Chips and coolant fall on the centre of a lathe chuck, and bar passes through it. This piece keeps both away from the mechanism. Depths run back from the chuck's face.

- Body: recess 82 mm in diameter, 6.3 mm deep, with a 60 mm bore behind it and four M5 threads on a 70 mm circle midway between the jaws.
- Four jaw slides, 35 mm wide, close to 35.15 mm from the axis. A toe on each, its top at 6.5 deep, closes to 29.65 mm.
- Top jaws sweep 1.5 mm in front of the face.
- Plunger: 58.3 mm bore, its front end moving between 17.5 and 33.5 deep; shield this gap throughout.
- A nut behind comes forward to 45.75 deep.
- Bar up to 45 mm must pass.

It must come off from the front for setting. Quantity: 1,000 a year.

The cover carries no working load, so it is C45, turned from tube and blackened against coolant.

A flange fills the recess, and a sleeve lines the bore. The sleeve is 58 mm outside, which clears the toes by 0.65 mm and the plunger's bore by 0.15 mm all round. Its 52 mm bore leaves a 3 mm wall and passes the bar easily. It ends 45 mm deep, 0.75 mm short of the nut, and so laps the plunger by 11.5 mm even when that is furthest back.

The full round flange would foul the closing slides, so it has four flats, 34.8 mm from the axis and 0.35 mm clear of them. The toes run 0.2 mm beneath it and close the gap to chips.

Counterbores 3.5 mm deep sink the button heads below the face, out of the top jaws' way.

The model, in OpenSCAD:

```openscad
// Cover.

$fn = 192;

JAWS = 4;
JAW_ANGLES = [for (k = [0 : JAWS - 1]) k * 360 / JAWS];
BETWEEN = 45;  // the cover screws lie midway between the jaws
THROUGH_D = 52;
SLIP = 0.1;  // turned slip fits
EDGE = 0.5;  // broken edges
PITCH_Z = 2;  // pitch line of the jaws' serration, above the chuck's face
TEE_TOP = -8.5;  // top of the toes, from that pitch line
TOE_GAP = 0.2;
COVER_D = 82;
COVER_T = -TEE_TOP - PITCH_Z - TOE_GAP;
COVER_FLAT = 34.8;  // just clear of the closed master jaws
SLEEVE_D = 58;
SLEEVE_L = 45;
COVER_PCD = 70;
COVER_HOLE = 5.5;
COVER_CBORE = 10;
COVER_CBORE_DEEP = 3.5;
eps = 0.01;

module turned() {
    cover_r = COVER_D / 2 - SLIP / 2;
    sleeve_r = SLEEVE_D / 2;
    through_r = THROUGH_D / 2;

    rotate_extrude()
        polygon([
            [through_r + EDGE, 0],
            [cover_r, 0],
            [cover_r, -COVER_T + EDGE],
            [cover_r - EDGE, -COVER_T],
            [sleeve_r, -COVER_T],
            [sleeve_r, -SLEEVE_L + EDGE],
            [sleeve_r - EDGE, -SLEEVE_L],
            [through_r, -SLEEVE_L],
            [through_r, -EDGE]
        ]);
}

module counterbore_hole() {
    translate([0, 0, -COVER_T - eps])
        cylinder(d = COVER_HOLE, h = COVER_T + 2 * eps);
    translate([0, 0, -COVER_CBORE_DEEP])
        cylinder(d = COVER_CBORE, h = COVER_CBORE_DEEP + eps);
}

module cover() {
    difference() {
        turned();

        // a flat before each master jaw
        for (a = JAW_ANGLES)
            rotate([0, 0, a])
                translate([COVER_FLAT, -COVER_D / 2, -COVER_T - eps])
                    cube([COVER_D, COVER_D, COVER_T + 2 * eps]);

        for (a = JAW_ANGLES)
            rotate([0, 0, a + BETWEEN])
                translate([COVER_PCD / 2, 0, 0])
                    counterbore_hole();
    }
}

cover();
```
